- Carries the drive for a robot's last axis from the elbow to the wrist, inside another turning shaft. Peak 18 N m, up to 2,055 rpm. A 57:1 reducer follows it.
- Datum: the back of the mitre gear at the front end. That gear has a 20 mm bore, is 20 long and takes a 6 × 6 × 18 key. Nothing may reach more than 25 ahead of the datum.
- Behind the datum are four needle bearings without inner rings, for 22 mm, at 2–18, 146–162, 942–958 and 1,086–1,102.
- A coupling hub, 21.98 bore with a 6 mm keyway, sits at 1,104–1,134. It is warmed to fit.
- The shaft goes in from the front, through all four bearings.
- Grease, up to three shifts a day.
- One per robot, 1,000 a year.

Everything must pass through the needles from the front, so the shaft is one diameter, 21.995, all the way back. Only the front steps down, to 20.01 over 21 mm. That step is the shoulder for the mitre gear, whose bore it fits tightly. Overall it is 1,155 long.

It is turned and ground from C45. The needles run straight on it, so their tracks need hardening before grinding, which C45 takes.

The free span between the middle bearings is about 0.8 m. At 22 mm solid it whirls near 4,000 rpm, almost twice the running speed. Torsion is small: about 20 MPa at the front keyseat. At peak torque the shaft winds up by about 0.6°, which the reducer divides to 0.01° at the tool.

Two closed keyseats, 3.5 deep, take the keys. The rear end has a lead-in for the bearings.

CAD program (FreeCAD, mm):

```python
"""Inner shaft. z runs forward along its axis; the datum, the back of the mitre gear, is at z = 990."""

import FreeCAD as App
import Part
from FreeCAD import Vector

LEAD = 0.8
RING_FIT = 0.01
KEY = (6, 6, 18, 3.5)
WRIST_BEARING = (20, 42, 12)
INNER_SHAFT = (22, 0, -144, 1011)
INNER_KEYS = (-129, 1000)
INNER_FIT = 0.005
INNER_SHOULDER = 990


def keyseat(d, z, key):
    w, h, long, depth = key
    x, y, half = d / 2 - depth, w / 2, (long - w) / 2
    a, b = Vector(x, -y, z - half), Vector(x, -y, z + half)
    c, e = Vector(x, y, z + half), Vector(x, y, z - half)
    edges = [
        Part.LineSegment(a, b).toShape(),
        Part.Arc(b, Vector(x, 0, z + long / 2), c).toShape(),
        Part.LineSegment(c, e).toShape(),
        Part.Arc(e, Vector(x, 0, z - long / 2), a).toShape(),
    ]
    return Part.Face(Part.Wire(edges)).extrude(Vector(h, 0, 0))


d, _, start, end = INNER_SHAFT
r, nose = (d - INNER_FIT) / 2, (WRIST_BEARING[0] + RING_FIT) / 2
shaft = Part.makeCone(r - LEAD, r, LEAD, Vector(0, 0, start)).multiFuse([
    Part.makeCylinder(r, INNER_SHOULDER - start - LEAD, Vector(0, 0, start + LEAD)),
    Part.makeCylinder(nose, end - INNER_SHOULDER, Vector(0, 0, INNER_SHOULDER)),
]).removeSplitter()
for size, z in zip((d, WRIST_BEARING[0]), INNER_KEYS):
    shaft = shaft.cut(keyseat(size, z, KEY))

result = shaft.removeSplitter()
Part.show(result)
```
